Where a 3.0 mm optical cable leaves its plug, a side pull would kink it; this part should ease the bend toward a 30 mm radius. Measured back from the housing's rear face, a 5.8 mm hole runs through the rear wall from -1.2 to 0, with a 7.2 mm chamber ahead of it. The housing is in two halves that close round the part. A crimp ring on the cable is 4.4 across up to 0, narrows to 3.8 by 1 and ends at 4. A pull tab's legs stand 15 apart beside the cable, and its grip crosses 3.7 above the cable's axis from 29 back. We use 200,000 a year, indoors.

A soft sleeve whose stiffness falls toward its end spreads the bend, so this is an injection-moulded TPE boot. It is 6.6 across behind the housing, tapers from 14 back to 5 at the tip, and ends at 31, slim enough to pass under the tab's grip.

Six levels of slots, 0.6 wide at 2.6 pitch, let the last half flex. Each level is cut from two opposite sides and leaves a 1.4 mm wide web on either side of the bore; alternate levels are crossed, so the boot bends in any direction. All the slots open along the mould's pull.

A 7 mm collar, 1.5 long, sits in the chamber ahead of the 5.8 mm hole and can't be drawn out once the halves close. The bore fits the crimp ring and narrows to 3.1 at the tip, so its core pin draws out through the collar. The boot eases a side pull but can't guarantee 30 mm.

CAD program (CadQuery, mm):

```python
"""Boot. y runs back along the cable's axis from the plug's tip; the housing's rear face is at y = 72."""

import cadquery as cq

length = 72
edge = 0.3
play = 0.1
cable_d = 3
barrel_d = 3.6
ring_wall = 0.4
ring_step = 72
collar_y, collar_d, throat_y, throat_d = 69.2, 7, 70.8, 5.8
boot_d, boot_taper_y, boot_end, boot_tip = 6.6, 86, 103, 5
slot_y, slot_pitch, slot_w, slot_web, slots = 88, 2.6, 0.6, 1.4, 6

boot_bore = [(barrel_d / 2 + ring_wall, collar_y), (barrel_d / 2 + ring_wall - 0.03, ring_step + 0.2),
             (cable_d / 2 + ring_wall, ring_step + 1.2), (cable_d / 2 + 0.05, boot_end)]
boot_outside = [(boot_tip / 2, boot_end), (boot_d / 2, boot_taper_y), (boot_d / 2, length + play),
                (throat_d / 2, length + 0.05), (throat_d / 2, throat_y - 0.05),
                (collar_d / 2, throat_y - play), (collar_d / 2, collar_y)]

profile = (
    cq.Sketch()
    .polygon([*boot_bore, *boot_outside, boot_bore[0]])
    .vertices(cq.selectors.NearestToPointSelector((boot_tip / 2, boot_end, 0)))
    .fillet(edge)
    .reset()
    .vertices(cq.selectors.NearestToPointSelector((boot_d / 2, boot_taper_y, 0)))
    .fillet(40)
    .reset()
)

boot = cq.Workplane("XY").placeSketch(profile).revolve(360, (0, 0, 0), (0, 1, 0))

for k in range(slots):  # slots in crossed pairs let it bend
    slot_pair = (
        cq.Workplane("XZ", origin=(0, slot_y + k * slot_pitch, 0))
        .transformed(rotate=(0, 0, 90 * k))
        .pushPoints([(0, (boot_d + slot_web) / 2), (0, -(boot_d + slot_web) / 2)])
        .box(2 * boot_d, boot_d, slot_w)
    )
    boot = boot.cut(slot_pair)

result = boot
```
